Each column of a bottle-handling portal needs a foot that spreads its load over an 8 mm floor plate, which makes 24 feet a year. The column is a 100 mm square tube with 5 mm walls; from its axis the floor plate reaches 530 mm forward and 430 mm back, with M12 floor anchors 480 mm in front and 380 mm behind, both 55 mm outboard and needing 40 mm of free space around them, while a pallet guide comes to 62 mm inboard. The column presses down with 1.3 kN and rocks fore and aft with up to 200 N m, its lower end may stand up to 150 mm above the plate, and the floor is hosed daily. Push-in plastic plugs for this tube size close the foot's two ends.

The column's load should go straight down, so the foot is the same section as the column: 100 × 100 × 5 mm tube in 304, lying fore and aft. Its side walls stand directly under the column's side walls.

The length is 612 mm, 306 mm each way from the column. The rocking moves the load's centre by 200 / 1.3 = 154 mm, inside that, so the foot does not tip over its end. The rear end stops 74 mm short of the anchor's centre, which leaves room for the spanner.

Two square saw cuts are the whole job. There are no holes, because the beam is welded to both plate and column.

The part in CadQuery (millimetres):

```python
"""Foot beam. It is drawn upright, from one end at z = 0; in the portal it lies fore and aft, with the column's axis at z = 306."""

import cadquery as cq

COLUMN = 100
COLUMN_WALL = 5
COLUMN_R = 8
FOOT_LENGTH = 612


def make_tube(w, h, wall, radius, length):
    """A length of rectangular tube, standing on Z."""
    outer = cq.Workplane("XY").rect(w, h).extrude(length).edges("|Z").fillet(radius)
    bore = cq.Workplane("XY").rect(w - 2 * wall, h - 2 * wall).extrude(length)
    if radius > wall:
        bore = bore.edges("|Z").fillet(radius - wall)
    return outer.cut(bore)


result = make_tube(COLUMN, COLUMN, COLUMN_WALL, COLUMN_R, FOOT_LENGTH)
```
